This part closes the rear right corner of a mobile robot's base and carries an emergency stop button. From the robot's centre and the floor, its outer faces are at x 305 and y 430 mm, joined by a 60 mm cut corner with 50 mm rounds that the cover above repeats. It stands on a plate at z 30, with M4 threads at (150, 417), (292, 125) and (292, 252). Neighbouring panels end at x 119.5 and y 97.5; the cover starts at z 106, but leaves a notch 62 mm wide up to z 135 round the button. The button needs a 22.3 mm hole at y 228, z 104 in the side face, under a 56 mm collar. A safety edge is held by M3 screws at x 190 and y 240, both at z 42. Inside, a castor at (235, 338) sweeps a radius of 67 mm. 120 a year.

The corner is a developable shape, so one 1.52 mm DC01 blank makes it: laser-cut, feet bent, then the corner rolled to its 50 mm outer radius. At 120 a year a pressing tool is out of the question.

Two feet 20 mm wide turn inward onto the plate and take the three M4 screws. They stop at x 218 and y 266. Carried on round the corner, the foot would enter the castor's 67 mm sweep, and it could not be bent in one line with the roll either.

The upper edge is at 105 mm, 1 mm under the cover, and the ends leave 1 mm seams. The button's centre is almost on that edge, so an ear 58 mm square rises to 133 mm and backs the whole 56 mm collar, inside the cover's notch.

The sheet is too thin to tap for the safety edge, so two holes take M3 clinch nuts. Powder coat finishes it.

The part in CadQuery (millimetres):

```python
"""Rear right skirt."""

import math
import cadquery as cq

T15 = 1.52
T30 = 3.04
CLEAR = {3: 3.4, 4: 4.5, 5: 5.5, 6: 6.6, 8: 9, 10: 11}
CLINCH = {3: 4.2, 4: 5.4, 5: 6.4, 6: 8.7}
PANEL_HOLE = 22.3  # IEC 60947-5-1 panel cut-out
BASE_X, BASE_Y, BASE_CORNER, BASE_R = 305, 430, 60, 50  # half sizes over the skirts, cut corner and its rounds
FLOOR_Z = 27
FLOOR_TOP = FLOOR_Z + T30
SKIRT_TOP, SKIRT_EDGE, SKIRT_FLANGE, SEAM = 105, 34.5, 20, 1
SIDE_SEAM = 98
REAR_SEAM = 120
FLANGE_X, FLANGE_Y = 218, 266  # where the skirts' foot flanges end, short of the corners
SKIRT_BOLT_X, SKIRT_BOLT_Y = BASE_X - 13, BASE_Y - 13
CORNER_BOLTS = [(150, SKIRT_BOLT_Y), (SKIRT_BOLT_X, 125), (SKIRT_BOLT_X, 252)]
BUMPER_BOLT_Z = 42
BUMPER_BOLT_X = 190
BUMPER_BOLT_Y = 240
BASE_STOP_Y, BASE_STOP_Z, STOP_COLLAR = 228, 104, 56
STOP_EAR = STOP_COLLAR / 2 + 1


def corner_line(x0, y0, inset=0):
    """Round the rear right corner, from x0 on the rear to y0 on the side."""
    x, y, corner = BASE_X - inset, BASE_Y - inset, BASE_CORNER - inset * (2 - math.sqrt(2))
    return [(x0, y), (x - corner, y), (x, y - corner), (x, y0)]


def corner_block(x0, y0, inset=0):
    """The full corner within the skirt's outer face, or within a face inset from it."""
    return (
        cq.Workplane("XY", origin=(0, 0, SKIRT_EDGE))
        .polyline([*corner_line(x0, y0, inset), (x0, y0)])
        .close()
        .extrude(SKIRT_TOP - SKIRT_EDGE)
        .faces(">(1,1,0)")
        .edges("|Z")
        .fillet(BASE_R - inset)
    )


def flange(plane, origin, edge, length):
    """A foot flange, bent inward from the skirt's outer face at edge."""
    return (
        cq.Workplane(plane, origin=origin)
        .moveTo(edge, SKIRT_EDGE + 1)
        .lineTo(edge, FLOOR_TOP + 2 * T15)
        .tangentArcPoint((edge - 2 * T15, FLOOR_TOP), relative=False)
        .lineTo(edge - SKIRT_FLANGE, FLOOR_TOP)
        .lineTo(edge - SKIRT_FLANGE, FLOOR_TOP + T15)
        .lineTo(edge - 2 * T15, FLOOR_TOP + T15)
        .tangentArcPoint((edge - T15, FLOOR_TOP + 2 * T15), relative=False)
        .lineTo(edge - T15, SKIRT_EDGE + 1)
        .close()
        .extrude(length)
    )


def drill(d, spots, plane, origin, reach=10):
    """Through holes, open so far to each side of the spots."""
    return cq.Workplane(plane, origin=origin).pushPoints(spots).circle(d / 2).extrude(reach, both=True)


x0, y0 = REAR_SEAM + SEAM / 2, SIDE_SEAM + SEAM / 2

# an ear for the stop button
ear = (
    cq.Workplane("YZ", origin=(BASE_X, 0, 0))
    .center(BASE_STOP_Y, BASE_STOP_Z)
    .rect(2 * STOP_EAR, 2 * STOP_EAR)
    .extrude(-T15)
    .edges("|X")
    .fillet(8)
)

result = (
    corner_block(x0, y0)
    .cut(corner_block(x0, y0, T15))
    .union(flange("YZ", (x0, 0, 0), BASE_Y, FLANGE_X - x0))
    .union(flange("XZ", (0, FLANGE_Y, 0), BASE_X, FLANGE_Y - y0))
    .union(ear)
    .cut(drill(CLEAR[4], CORNER_BOLTS, "XY", (0, 0, FLOOR_TOP)))
    .cut(drill(CLINCH[3], [(BUMPER_BOLT_X, BUMPER_BOLT_Z)], "XZ", (0, BASE_Y, 0), 3))
    .cut(drill(CLINCH[3], [(BUMPER_BOLT_Y, BUMPER_BOLT_Z)], "YZ", (BASE_X, 0, 0), 3))
    .cut(drill(PANEL_HOLE, [(BASE_STOP_Y, BASE_STOP_Z)], "YZ", (BASE_X, 0, 0)))
)
```
